- Purpose: hold a ball bearing's outer ring against its shoulder, so that a motor shaft has no end play.
- Datum: the ring's free end and the shaft axis, Z pointing away from the bearing.
- Ring: 52 across. It stands 1.2 proud of the housing's rim and may be up to 0.12 under its width.
- Everything inside 44 across turns or is seal, and must stay untouched.
- Three M5 screws come through 5.5 holes in the housing at radius 42 and 30°, 150° and 270°, and end at Z 5. Nothing behind can hold a nut.
- The plate sits in a bore 108 across; the motor's winding begins at Z 9.
- Thrust on the plate: 98 N, with no help counted from other springs.
- Inside a closed motor, warm and dry. 6,000 a year.

With no room for nuts, the plate itself must take the threads. It is blanked from 5 mm S235, which gives each M5 five millimetres of thread, ample for 98 N shared by three screws. Zinc plating protects it.

A recess 52.1 across and 1 deep fits over the ring's end. The ring's corner is rounded by at least 1, so the recess centres the plate only roughly. The screws, with 0.25 of play to each side in their holes, keep it near enough: the 45 hole has 0.5 to spare around the turning parts. As the ring stands 1.2 proud, the plate's face stays 0.2 off the housing's rim. Even a ring 0.12 narrow is then clamped, with 0.08 to spare.

The 45 hole clears the turning parts and still leaves up to 2.5 mm of the ring's radius to bear on, inside its rounded corner.

The outline is a triangle with its corners rounded to 8 about the screws. It reaches 50 from the axis, inside the 54 available, and its straight sides pass 29 from the axis, about 3 outside the recess. Such a plain outline suits a two-station die; recess and threads follow.

The model, in CadQuery:

```python
"""Bearing plate. Z 0 is its face toward the housing; the ring's free end, from which the brief measures, lies at Z 1."""

from math import cos, radians, sin
import cadquery as cq

POCKET_ANGLES = (30, 150, 270)
POCKET_FROM = 34
POCKET_TO = 50
PLATE_SCREW_R = (POCKET_FROM + POCKET_TO) / 2
FRONT_BEARING = (25, 52, 15)
PLATE_T, PLATE_HOLE, PLATE_LOBE = 5, 45, 8
PLATE_RECESS, PLATE_RECESS_D = 1, FRONT_BEARING[1] + 0.1  # fits over the outer ring's rounded end


def polar(r, angle):
    return r * cos(radians(angle)), r * sin(radians(angle))


PLATE_SCREW_POINTS = [polar(PLATE_SCREW_R, a) for a in POCKET_ANGLES]
PLATE_CORNERS = [polar(PLATE_SCREW_R + PLATE_LOBE * 2, a) for a in POCKET_ANGLES]
PLATE_CONTOUR = [(PLATE_RECESS_D / 2 + 0.6, -0.3), (PLATE_RECESS_D / 2, 0.3), (PLATE_RECESS_D / 2, PLATE_RECESS), (PLATE_HOLE / 2 - 1, PLATE_RECESS)]

recess = (
    cq.Workplane("XZ")
    .polyline(PLATE_CONTOUR + [(PLATE_CONTOUR[-1][0], PLATE_CONTOUR[0][1])])
    .close()
    .revolve(360, (0, 0), (0, 1))
)

result = (
    cq.Workplane("XY")
    .polyline(PLATE_CORNERS)
    .close()
    .extrude(PLATE_T)
    .edges("|Z")
    .fillet(PLATE_LOBE)
    .faces(">Z")
    .workplane(origin=(0, 0, 0))
    .hole(PLATE_HOLE)
    .cut(recess)
    .pushPoints(PLATE_SCREW_POINTS)
    .hole(5)  # M5
)
```
